Two infrared sensors look down at a pipe from under the belly of a robotic fish, and this part holds them. Taking the point midway between them as datum, they stand 38 mm to each side, with M18 × 1 barrels and 24 mm ring nuts above and below; the part bolts up against a steel strip 20 mm wide with M3 screws 10 and 22 mm aft, and a cross beam begins 30 mm aft. If the fish is set down on one sensor, that sensor takes the whole weight, 18 N upward. It lives in pool water, and 500 are needed a year.

Everything lies in one plane, so this is a flat laser-cut piece with no bend. That frees me to use 7075 aluminium, which is strong and springs back after a knock but bends badly. It is 2 mm thick and anodised.

A 12 mm wide bar crosses under the strip on the line of the rear screw and ends 2 mm short of the beam. From each end an arm runs forward to a ring of 13 mm radius, just wider than the nuts, with an 18.5 mm hole. A short tongue reaches the front screw, so the bracket cannot turn.

Set down on one sensor, the bar bends at the strip's edge, 28 mm inboard: 18 × 28 / (12 × 2² / 6) = 63 MPa. The sensor's 22 mm offset adds about 28 MPa of twist. Both are far below what 7075 stands.

CAD program (OpenSCAD, mm):

```openscad
// Belly bracket. The origin lies between the two pods.

$fn = 96;
eps = 0.01;

M3_CLEAR = 3.4;
SHEET_T = 2;
BELLY_POD_X = 170;
BELLY_POD_Y = 38;
BELLY_SCREW_X = [180, 192];
BELLY_BAR_W = 12;
POD_HOLE = 18.5;
POD_RING_R = 13;

tongue = BELLY_SCREW_X[0] - BELLY_POD_X;
bar = BELLY_SCREW_X[1] - BELLY_POD_X;

module rounded_rectangle(w, h, r) {
    offset(r = r)
        square([w - 2 * r, h - 2 * r], center = true);
}

module outline() {
    translate([bar, 0])
        rounded_rectangle(BELLY_BAR_W, 2 * BELLY_POD_Y + BELLY_BAR_W, 4);

    hull()
        for (x = [tongue, bar])
            translate([x, 0])
                circle(d = BELLY_BAR_W - 1);

    for (side = [-1, 1])
        translate([0, side * BELLY_POD_Y]) {
            translate([0, -BELLY_BAR_W / 2])
                square([bar, BELLY_BAR_W]);
            circle(r = POD_RING_R);
        }
}

module bracket() {
    difference() {
        linear_extrude(height = SHEET_T)
            outline();

        for (side = [-1, 1])
            translate([0, side * BELLY_POD_Y, -eps])
                cylinder(d = POD_HOLE, h = SHEET_T + 2 * eps);

        for (x = [tongue, bar])
            translate([x, 0, -eps])
                cylinder(d = M3_CLEAR, h = SHEET_T + 2 * eps);
    }
}

bracket();
```
